- Turned by the thumb, this piece offers five graded holes, 1.0 to 1.6 mm, to the conical point of a leather punch.
- Datum: the axle's centre, on the flat jaw, 8.5 mm wide, that supports the piece.
- Axle: 3.96 mm across, 1.85 mm high, under a screw head 5.5 mm across and 2.1 mm high.
- Punch axis 6.5 mm from the axle. The cone has a 31° included angle and a 0.1 mm flat point; it seats on the hole's rim with up to 560 N.
- Slugs leave through a 2.5 mm passage in the jaw below the punch.
- A sprung 2 mm ball pushes up with about 4 N, 5 mm from the axle, opposite the punch.
- Other parts come within 10.3 mm of the axle.
- Damp leather lies on top. 4,000 a year.

The rims do the cutting, so they must be hard and sharp: 420 stainless at 54 HRC, turned, knurled and drilled, then ground on top after hardening. The holes get no chamfer.

Thickness follows from the cone. In the 1.6 mm hole it sinks 0.75 / tan 15.5° = 2.7 mm, so 3 mm keeps the point above the jaw. A 2.2 mm relief drilled from below leaves lands of only 1.0 to 1.2 mm, which spares the fine drills and lets slugs drop.

At 18 mm across, the disc stands 4.75 mm out on each side of the jaw and clears its neighbours. Eighty straight teeth grip the thumb.

The holes are 36° apart. Five 120° dimples lie opposite them, where the ball sits; their shallow flanks let it ride out when the disc is turned. A recess 1.2 mm deep takes the screw's head and leaves a 1.8 mm hub, so the disc has 0.05 mm of end float on its axle.

The part in CadQuery (millimetres):

```python
"""Die disc."""

from math import radians, tan
import cadquery as cq

DRILL_POINT = tan(radians(31))   # height of a drill's cone for each mm of radius
DISC_D, DISC_T, DISC_CHAMFER = 18, 3, 0.5
DIES, DIE_CIRCLE, DIE_STEP = (1, 1.1, 1.25, 1.4, 1.6), 6.5, 36
DIE_ANGLES = [(k - 2) * DIE_STEP for k in range(len(DIES))]
RECESS_D, RECESS = 5.8, 1.2
BORE_D, RELIEF_D, RELIEF = 4, 2.2, 1.6   # bore, and the drilled relief under each die's short land
RELIEF_POINT = RELIEF_D / 2 * DRILL_POINT
TEETH, KNURL = 80, 0.3                   # straight 90 degree knurl and its depth
DETENT_CIRCLE = 5
DIMPLE_D, DIMPLE_ANGLE = 1.8, 120
DIMPLE = DIMPLE_D / 2 / tan(radians(DIMPLE_ANGLE / 2))

knurl = (
    cq.Workplane("XY")
    .polarArray(DISC_D / 2, 0, 360, TEETH)
    .polygon(4, 2 * KNURL)
    .extrude(DISC_T)
)
part = (
    cq.Workplane("XY")
    .circle(DISC_D / 2)
    .extrude(DISC_T)
    .edges("%CIRCLE")
    .chamfer(DISC_CHAMFER)
    .cut(knurl)
    .faces(">Z")
    .workplane(origin=(0, 0, DISC_T))
    .cboreHole(BORE_D, RECESS_D, RECESS)
)

relief = (
    cq.Workplane("XZ")
    .polyline([(0, 0), (RELIEF_D / 2, 0), (RELIEF_D / 2, RELIEF), (0, RELIEF + RELIEF_POINT)])
    .close()
    .revolve(360, (0, 0), (0, 1))
    .translate((DIE_CIRCLE, 0, 0))
)
dimple = (
    cq.Workplane("XZ")
    .polyline([(0, 0), (DIMPLE_D / 2, 0), (0, DIMPLE)])
    .close()
    .revolve(360, (0, 0), (0, 1))
    .translate((-DETENT_CIRCLE, 0, 0))
)
for d, angle in zip(DIES, DIE_ANGLES):
    die = cq.Workplane("XY").center(DIE_CIRCLE, 0).circle(d / 2).extrude(DISC_T)
    for tool in (die, relief, dimple):
        part = part.cut(tool.rotate((0, 0, 0), (0, 0, 1), angle))

result = part
```
